This is the last part before the melt on a laser deposition head: it leads argon down round the wire and shields the head from heat. It fits a water-cooled aluminium snout, 50 mm across, whose end face is the datum and has a 0.5 mm chamfer round its edge. The snout has an M44 × 1 thread 9 mm deep. Inside, a wire nozzle narrows to 5 mm and ends 10 mm below the datum. Six laser beams at 25° to the axis pass through as well, and meet 26 mm below the datum, where the melt is. A sheet guard surrounds the snout down to 1 mm above the datum and stays on. Spatter builds up here, so the part is changed often, with a spanner. One is fitted to each of 1,200 heads a year.

Heat from the melt has to leave quickly, so the nozzle is copper and presses on the cooled snout. Its shoulder, 50 mm across, bears on the end face, inside the snout's chamfer, over a ring 2.5 mm wide, less at the spanner flats, and the thread adds more contact. The thread is 5 mm long, with a relief behind it so that the shoulder seats fully.

The nozzle is 20 mm long below the face and ends 6 mm above the melt. Its mouth is 14 mm: the beams there are only 6 × tan 25° = 2.8 mm from the axis, so they pass freely and the argon still leaves in a narrow stream. Inside it opens to 34 mm just below the face, and to 38 mm at the top, to clear beams and wire nozzle.

Outside, a cone from 50 to 20 mm keeps the tip slim near the work. Two flats, 46 mm apart, lie below the guard for the spanner. It is turned from bar, its flats are milled, and it is nickel-plated, so that it stays bright and sheds spatter.

The part in FreeCAD (millimetres):

```python
"""Gas nozzle. Nickel-plated copper. It screws into the water-cooled body, bears on its end face, and comes out with the guard in place.

z points up along the axis; the snout's end face lies at z = -212, and the nozzle's mouth at z = -232.
"""

import FreeCAD as App
import Part
from FreeCAD import Vector

LEAD = 0.25  # lead-in chamfer
NOZZLE_Z = -232


def turn(profile):
    """A profile revolved about the z axis."""
    points = [Vector(r, 0, z) for r, z in profile]
    face = Part.Face(Part.makePolygon(points + points[:1]))
    return face.revolve(Vector(0, 0, 0), Vector(0, 0, 1), 360)


def spanner_flats(across, z, length):
    width, depth = 30, 4
    return [Part.makeBox(depth, width, length, Vector(x, -width / 2, z - length / 2))
            for x in (across / 2, -across / 2 - depth)]


SNOUT_D = 50
SNOUT_END = NOZZLE_Z + 20
SNOUT_DEPTH = 9
GAS_THREAD = 44
GAS_NECK, GAS_TOP = SNOUT_END + 3.5, SNOUT_END + SNOUT_DEPTH - 0.5
GAS_NOZZLE = [
    (7, NOZZLE_Z),
    (10, NOZZLE_Z),
    (SNOUT_D / 2, SNOUT_END - 2),
    (SNOUT_D / 2, SNOUT_END - LEAD),
    (SNOUT_D / 2 - LEAD, SNOUT_END),
    ((GAS_THREAD - 1.5) / 2, SNOUT_END),
    ((GAS_THREAD - 1.5) / 2, GAS_NECK),
    (GAS_THREAD / 2 - LEAD, GAS_NECK),
    (GAS_THREAD / 2, GAS_NECK + LEAD),
    (GAS_THREAD / 2, GAS_TOP - LEAD),
    (GAS_THREAD / 2 - LEAD, GAS_TOP),
    (19, GAS_TOP),
    (17, SNOUT_END - 2),
]
GAS_FLATS = spanner_flats(46, SNOUT_END - 3, 10)

piece = turn(GAS_NOZZLE).cut(GAS_FLATS)

result = piece
Part.show(result)
```
